This is the fixed half of a hand-opened union in clean-water lines. It screws onto a plastic pipe, and a flanged body is clamped on its upper face. Heights are from that face, downward.

- Pipe: taped male R 1 taper thread, ISO 7-1, from below; 20 mm of thread.
- Flange: flat, 53 mm across, with a 25 mm bore.
- Seal: O-ring 31.7 × 3.5 mm, squeezed 15 to 30%, which must stay put when the joint is open.
- Ring nut: internal Tr 60 × 3 thread, reaching 10 mm down. It can rise only 11.8 mm and must then be clear of the face.
- Load: 0.5 MPa, and 1,700 N of pull from the nut.
- Water, dilute acids and alkalis, 0 to 50 °C; no metal.
- A hand or strap must be able to hold it. It also carries a 21 × 12 mm label and a moulded date mark.
- 5,000 a year, at low cost.

Dilute media allow PVC, the cheap choice, and 5,000 a year with two threads suits injection moulding. The collar is 60 mm across and only 11 long, so the nut clears the face within its 11.8 mm. The O-ring groove is 2.7 deep, for 23% squeeze, and 38 outside. The free ring measures 38.7, so the outer wall grips it.

Solid, the collar would be 15 mm thick around the throat and would sink. A groove 3.2 wide and 5 deep, cored from behind, splits that into about 4.5 and 8. Over the pipe thread the wall is about 5 mm behind the date mark, and pressure puts 1.7 MPa on it.

Slides form the collar's thread and the date recess, and an unscrewing pin forms the taper thread. The gate sits in the 25 mm orifice, so no weld line crosses the seal face, and is drilled out. Two low ribs, 47 across, give a hand or strap some hold.

The part in CadQuery (millimetres):

```python
"""Pipe end. Z runs upward from the end that takes the pipe; the upper face is at Z = 33."""

from math import radians, tan
import cadquery as cq

DRAFT = 0.6
SLOPE = tan(radians(DRAFT))
GLAND_D, GLAND_W, GLAND_DEPTH = 38, 4.7, 2.7  # the outer wall grips the ring; 23% squeeze, 80% fill
UNION_D = 60
BARREL_D = 44.5
BARREL_EDGE = 0.6
GRIP_D, GRIP_W, GRIP_ANGLE = 47, 3, 27  # two ribs for the hand and the strap wrench
COLLAR_Z, FACE_Z, COLLAR_CHAMFER = 22, 33, 1.5  # the ring nut, run back, bares the face
RC_D = 33.249
RC_DEPTH = 20
RC_TAPER = 1 / 16
THROAT_D, THROAT_Z, ORIFICE_D, ORIFICE_Z = 29, 27, 25, 29
CORING_W, CORING_DEPTH, CORING_R = 3.2, 5, 1.4  # a groove behind the collar evens out the wall
ROUNDEL_D, ROUNDEL_PAD_D, ROUNDEL_DEPTH, ROUNDEL_Z = 7.5, 4, 0.6, 8.5  # seat of the mould's date pin, blank
LABEL_Z = 8.8
LABEL_R = BARREL_D / 2 - (COLLAR_Z - LABEL_Z) * SLOPE
ROUNDEL_FLOOR = cq.Plane.named("YZ", origin=(LABEL_R - ROUNDEL_DEPTH, 0, ROUNDEL_Z))

barrel, collar, rc, roof = BARREL_D / 2, UNION_D / 2, RC_D / 2, COLLAR_Z + CORING_DEPTH
section = [
    (rc + 0.5, 0), (barrel - COLLAR_Z * SLOPE, 0), (barrel + CORING_DEPTH * SLOPE, roof),
    (barrel + CORING_W - CORING_DEPTH * SLOPE, roof), (barrel + CORING_W, COLLAR_Z),
    (collar - COLLAR_CHAMFER, COLLAR_Z), (collar, COLLAR_Z + COLLAR_CHAMFER),
    (collar, FACE_Z - COLLAR_CHAMFER), (collar - COLLAR_CHAMFER, FACE_Z),
    (ORIFICE_D / 2, FACE_Z), (ORIFICE_D / 2, ORIFICE_Z),
    (THROAT_D / 2 - (THROAT_Z - RC_DEPTH) * SLOPE, THROAT_Z), (THROAT_D / 2, RC_DEPTH),
    (rc - RC_DEPTH * RC_TAPER / 2, RC_DEPTH), (rc, 0.5),
]
end = (
    cq.Workplane("XZ")
    .polyline(section)
    .close()
    .revolve(360, (0, 0, 0), (0, 1, 0))
    .faces("<Z")
    .edges(cq.selectors.RadiusNthSelector(-1))
    .fillet(BARREL_EDGE)
)
end = (
    end.edges("%CIRCLE")
    .filter(lambda e: abs(e.Center().z - roof) < 0.01 and e.radius() > barrel)
    .fillet(CORING_R)
)

# grip ribs
ribs = (
    cq.Workplane("XY", origin=(0, 0, roof))
    .polarArray((GRIP_D - GRIP_W) / 2, GRIP_ANGLE, 360, 2)
    .rect(GRIP_W, GRIP_W)
    .extrude(-roof, taper=DRAFT)
)

# O-ring groove
gland = (
    cq.Workplane("XY", origin=(0, 0, FACE_Z))
    .circle(GLAND_D / 2)
    .circle(GLAND_D / 2 - GLAND_W)
    .extrude(-GLAND_DEPTH)
    .edges("<Z")
    .fillet(0.5)
)

roundel = cq.Workplane(ROUNDEL_FLOOR).circle(ROUNDEL_D / 2).extrude(2 * ROUNDEL_DEPTH)
pad = cq.Workplane(ROUNDEL_FLOOR).circle(ROUNDEL_PAD_D / 2).extrude(ROUNDEL_DEPTH / 2)

result = end.union(ribs).cut(gland).cut(roundel).union(pad)
```
